Surgical forceps hang from a small motor that spins them, and any wobble grows toward their tips. This part joins the two. Distances run downward from the motor's face.

- Motor shaft: 4 mm, hollow, ending at 12.5.
- The motor sits on a deck that ends at 8, with a 15 mm hole around the shaft.
- Forceps: the hub's face, 6.5 mm across, lies at 20.5. Above it stand a 5.48 mm pilot, 1.3 long, then an M5 thread up to 15. The jaws' tips are 46 below the face.
- A trigger, 2.1 mm, stands up from the thread to 13. A 2 mm rod comes down through the shaft and pushes it.
- Torque 18 mN m; pull 25 N while gripping.
- Forceps are changed by hand.
- Two a year.

Wobble at the tips comes from any offset or tilt between shaft and forceps. I turn the part from 6061 and make shaft bore, pilot and M5 thread in one chucking, so they share an axis. The 5.5 mm pilot centres the hub, its end face squares it, and the thread only pulls. The chamfer at the mouth is only 0.1 mm, so the hub has a ring 0.4 mm wide to sit on. The 0.3 mm of the other edges would leave it 0.2 mm, which a broken edge on the hub could use up.

The body is 11 mm in diameter, which leaves 2 mm to the deck's hole, and runs from 4.5 to 20.5 mm below the motor's face. Its upper 8 mm fits the shaft. The passage is open from end to end, so the push rod meets the trigger inside.

One M2.5 set screw holds the shaft against torque and pull. It sits at 10.3 mm, just below the deck, where a key can reach it. The forceps unscrew without touching it.

CAD program (CadQuery, mm):

```python
"""Forceps coupling. z runs up, and z = 0 lies 3.5 below the motor's face."""

import cadquery as cq

TAP_DRILL = {2: 1.6, 2.5: 2.05, 3: 2.5, 4: 3.3, 5: 4.2, 6: 5}
LEAD = 0.3  # lead-in chamfer of seats and shaft ends

STEP20_SHAFT = 4
CHUCK_D, CHUCK_Z, CHUCK_STEP = 11, (-17, -1), -9
SHANK_PILOT, SHANK_M, CHUCK_THREAD = (5.5, 1.5), 5, 6.8  # the forceps screw in
CHUCK_SCREW = (0, 0, -6.8)

INNER = cq.selectors.RadiusNthSelector(0)

chuck = (
    cq.Workplane("XY", origin=(0, 0, CHUCK_Z[0]))
    .circle(CHUCK_D / 2)
    .extrude(CHUCK_Z[1] - CHUCK_Z[0])
    .edges("%CIRCLE")
    .chamfer(LEAD)
)
chuck = chuck.faces(">Z").workplane().hole(STEP20_SHAFT)
chuck = chuck.faces(">Z").edges(INNER).chamfer(LEAD)
chuck = chuck.faces("<Z").workplane().hole(TAP_DRILL[SHANK_M], CHUCK_STEP - CHUCK_Z[0])
chuck = chuck.faces("<Z").workplane().hole(SHANK_M, CHUCK_THREAD)
chuck = chuck.faces("<Z").workplane().hole(*SHANK_PILOT)
chuck = chuck.faces("<Z").edges(INNER).chamfer(0.1)  # a small lead-in, as the hub sits on the face around it
chuck = chuck.cut(cq.Workplane("YZ", origin=CHUCK_SCREW).circle(2.5 / 2).extrude(CHUCK_D / 2))

result = chuck
```
